A box on a robot's forearm joins the arm's cables to those of the wrist and houses the vacuum gear.

- It stands on two cast pads with M6 threads: four on a pattern of 180 x 32 mm, long side along the arm. On one side a moving pin's head passes 52.5 mm from the pattern's middle line. The lid's rim and screws need 5 mm outside the wall.
- Contents, each on a foot with two M5 fixings: ejector 32 x 138 mm, 60 high; reservoir 52 x 164, 54 high; plug rail 30 x 138. An earth point as well.
- From behind comes 36 mm conduit, with an M50 gland. Toward the wrist leave one M32 and two M16 fittings.
- The lid fits over the outside with four M4 screws.
- Oil mist and dust, IP54; it moves with the arm. 200 a year.

Side by side, the three devices need 114 mm of width plus room for hands and tubes, so the box is 175 wide. The reservoir's 164 mm, with space at both ends for glands and bending cables, makes it 270 long. Walls of 90.5 mm leave room for tubes above the ejector.

The pin allows little on one side, so the box is offset: its near wall is 42 mm from the pattern's middle, and 47 with lid and screws. The M6 screws then fall just beyond the reservoir's ends, where a key reaches them.

It is one piece of 1.5 mm DC01, laser cut and folded up on four sides. The walls meet at the corners, which are welded tight and dressed, since open seams would let oil in. Pressed-in studs and nuts hold devices and lid, as the sheet is too thin to tap. Powder coat follows, with all threads masked, and the sheet round the earth stud too: its terminal must lie on bare metal.

The part in CadQuery (millimetres):

```python
"""Junction box. The origin is the middle of the floor's underside, and X points toward the wrist.
The middle of the M6 pattern lies at (-5, -45.5), and the pin passes on the -Y side."""

import math
import cadquery as cq

CLEAR = {3: 3.4, 4: 4.5, 5: 5.5, 6: 6.6, 8: 9, 10: 11, 12: 13.5, 16: 17.5}
BOX_PAD_X = (20, 200)
SHEET, BEND_R = 1.5, 1.5

SPONGE_SQUEEZED = 3
BOX_A, BOX_B, BOX_H, BOX_X, BOX_SIDE, LID_SCREW_X, LID_SCREW_DROP = 270, 175, 95, 115, 45.5, 80, 12
BOX_FEET = [(x - BOX_X, -z - BOX_SIDE) for x in BOX_PAD_X for z in (-16, 16)]
GLAND = 16
SPLIT_GLAND = 32
CONDUIT_GLAND_Z = 40
SPLIT_GLAND_AT, TUBE_GLAND_AT, SILENCER_AT = (-61, 25), (14, 36), (14, 62)  # in the front wall
VACUUM_UNIT_AT, RESERVOIR_AT, BOX_TERMINALS_AT, BOX_EARTH_AT, CLINCH_HOLE = (20, 42), (-5, -55), (-10, -8), (-70, 55), 5.4


def device_holes(device, about):
    """Bought electrical gear on a foot with a screw hole at each end, lying along X."""
    h = device[1]
    return [(about[0] + way * (h / 2 + 7), about[1]) for way in (-1, 1)]


# w, h, depth
VACUUM_UNIT = (32, 110, 60)
RESERVOIR = (52, 136, 54)
BOX_TERMINALS = (30, 110, 24)
BOX_DEVICE_HOLES = (device_holes(VACUUM_UNIT, VACUUM_UNIT_AT) + device_holes(RESERVOIR, RESERVOIR_AT)
                    + device_holes(BOX_TERMINALS, BOX_TERMINALS_AT))
LID_SCREWS = [(turn, way * LID_SCREW_X) for turn in (90, 270) for way in (-1, 1)]

# A sheet with four sides folded up; its outer face is z = 0.
height = BOX_H - SHEET - SPONGE_SQUEEZED
# x, y, d
holes = [*[(x, y, CLEAR[6]) for x, y in BOX_FEET], *[(x, y, 5) for x, y in (*BOX_DEVICE_HOLES, BOX_EARTH_AT)]]
# the side's bearing in degrees, place along it, height, d
wall_holes = [(180, 0, CONDUIT_GLAND_Z, 50.5), (0, *SPLIT_GLAND_AT, SPLIT_GLAND + 0.5),
              *[(0, *at, GLAND + 0.5) for at in (TUBE_GLAND_AT, SILENCER_AT)],
              *[(turn, along, BOX_H - LID_SCREW_DROP, CLINCH_HOLE) for turn, along in LID_SCREWS]]

edge = BEND_R + SHEET
# Bearing, distance from the middle, flat length of the bend, and how far the side reaches past that at each end.
sides = [(turn, (BOX_B if turn % 180 else BOX_A) / 2, (BOX_A if turn % 180 else BOX_B) - 2 * edge,
          edge if turn % 180 else BEND_R - 0.2) for turn in (0, 90, 180, 270)]

sheet = cq.Workplane("XY").box(BOX_A - 2 * edge, BOX_B - 2 * edge, SHEET, centered=(True, True, False))

diagonal = math.sqrt(0.5)
for turn, reach, length, ear in sides:
    side = (
        cq.Workplane("XZ")
        .moveTo(reach, edge)
        .lineTo(reach, height)
        .lineTo(reach - SHEET, height)
        .lineTo(reach - SHEET, edge)
        .threePointArc((reach - edge + BEND_R * diagonal, edge - BEND_R * diagonal), (reach - edge, SHEET))
        .lineTo(reach - edge, 0)
        .threePointArc((reach - edge + edge * diagonal, edge - edge * diagonal), (reach, edge))
        .close()
        .extrude(length / 2, both=True)
    )
    side = side.union(
        cq.Workplane("XY", origin=(reach - SHEET / 2, 0, edge + SHEET))
        .box(SHEET, length + 2 * ear, height - edge - SHEET, centered=(True, True, False))
    )
    for side_turn, along, z, d in wall_holes:
        if side_turn == turn:
            side = side.cut(
                cq.Workplane("YZ", origin=(reach, 0, 0))
                .moveTo(along, z)
                .circle(d / 2)
                .extrude(1.5 * SHEET, both=True)
            )
    sheet = sheet.union(side.rotate((0, 0, 0), (0, 0, 1), turn))

for x, y, d in holes:
    sheet = sheet.cut(cq.Workplane("XY").moveTo(x, y).circle(d / 2).extrude(1.5 * SHEET, both=True))

result = sheet
```
